Two pumps in a chromatograph each deliver one solvent. In this part the streams join and are blended before they go to the column. Pressure is measured and limited here too.

- Mixing element: crossed blades, 6.3 mm across and 31.5 mm long, with a press-in ring of 6.58 mm at its outlet end. Liquid volume about 1 mL.
- Outlet: an M10x1 adapter, sealed on a washer of 6.5 x 8.8 x 1 mm.
- 1/4-28 flat-bottom ports for two pump tubes (nut heads 9.5 mm), a pressure sensor (16 mm across, 26 mm long outside its port) and a relief valve 40 mm long that opens at 17 bar.
- Wall: upright, with two M3 nuts, one 39 mm above the other. From the lower nut, a pump starts 28 mm in front, and the rear panel is 45 mm behind.
- Flow up to 200 mL/min in total.
- Water, alcohols, hexane, ethyl acetate, dichloromethane.
- Air must not stay trapped.
- One per instrument, 600 a year.

The blades need a straight 6.5 mm chamber, and everything else opens into it. The chamber stands upright with the outlet on top, so air leaves with the flow. The outlet's M10x1 thread is also wide enough to push the 6.3 mm element through; a 1/4-28 port is not. With 32 mm of length the chamber holds 33.2 mm² x 32 mm = 1.06 mL before the element goes in.

The pump tubes enter on two faces, A on the side away from the wall and B on the rear face, both 13 mm above the bar's bottom. That is 3 mm above the chamber's floor, so the upper 28.5 mm of the 31.5 mm element blends both streams. On one face the tubes would have to be 11 mm apart for their 9.5 mm nut heads to clear each other; the upper one would then open 14 mm above the floor, and only 17.5 mm of the element would blend both. The rear face is 40.5 mm from the rear panel: B's nut takes 12 mm of that, and its tube turns in the rest. The tube runs about 60 mm further to get round the bar, which is asked of the tubes' designer. The sensor's port is above A's, at 27 mm, where its 16 mm body clears the nut head below by 27 - 8 - 13 - 4.75 = 1.25 mm. The relief valve screws in from below, straight onto the chamber, so nothing can shut it off.

A 26 mm square PEEK bar, 52 mm long, is milled and drilled; none of the solvents dissolves PEEK, though dichloromethane swells it. The thinnest wall is 1.75 mm, between a port's floor and the chamber: at 17 bar, taken as a thick ring of 3.25 and 5 mm radius, 1.7 x (5² + 3.25²) / (5² - 3.25²) = 4.2 MPa. Two M3 holes cross the bar behind the chamber.

CAD program (OpenSCAD, mm):

```openscad
// Mixer. The origin is the middle of the bottom face and z is up.
// The wall is at -x, the rear panel lies toward -y, and the lower nut is at y = -8.5, z = 5.

$fn = 96;
eps = 0.01;

// Threads: size, pitch and core diameter
PORT = 6.35;
PORT_PITCH = 0.907;
PORT_CORE = 5.5;
ADAPTER = 10;
ADAPTER_CORE = 9;

CLEAR = 3.4;  // M3 clearance
PORT_DEPTH = 8;
TUBE_BORE = 1.6;
SEAL_DEPTH = 10;
CHAMBER_D = 6.5;

MIXER_W = 26;
MIXER_H = 52;
MIXER_FLOOR = 10;
MIXER_INLET_Z = 13;  // both low, so that the element blends both streams
GAUGE_Z = 27;
MIXER_SCREWS = [[-8.5, 5], [-8.5, 44]];
MIXER_R = 2;

side = MIXER_W / 2;

// Hole from the origin up along z, open at the start.
module hole(d, depth) {
    translate([0, 0, -eps])
        cylinder(d = d, h = depth + eps);
}

// Flat-bottom tube port, with the passage beyond.
module port(passage) {
    hole(PORT, round(10 * (PORT_DEPTH - 1.65 * PORT_PITCH)) / 10);
    hole(PORT_CORE, PORT_DEPTH);
    hole(TUBE_BORE, passage);
}

module adapter_port() {
    hole(ADAPTER, SEAL_DEPTH - 1.7);
    hole(ADAPTER_CORE, SEAL_DEPTH);
}

module pad(w, h, r, depth) {
    linear_extrude(depth)
        offset(r = r)
            square([w - 2 * r, h - 2 * r], center = true);
}

module mixer() {
    difference() {
        pad(MIXER_W, MIXER_W, MIXER_R, MIXER_H);

        // Adapter port and chamber, from the top
        translate([0, 0, MIXER_H])
            rotate([180, 0, 0]) {
                adapter_port();
                hole(CHAMBER_D, MIXER_H - MIXER_FLOOR);
            }

        // Inlets: A away from the wall, B on the rear face
        for (turn = [0, -90])
            rotate([0, 0, turn])
                translate([side, 0, MIXER_INLET_Z])
                    rotate([0, -90, 0])
                        port(side - 2);

        // Gauge, above inlet A
        translate([side, 0, GAUGE_Z])
            rotate([0, -90, 0])
                port(side - 2);

        // Bottom port, open into the chamber
        port(MIXER_FLOOR + eps);

        // Screws
        for (p = MIXER_SCREWS)
            translate([-side, p[0], p[1]])
                rotate([0, 90, 0])
                    hole(CLEAR, MIXER_W + eps);
    }
}

mixer();
```
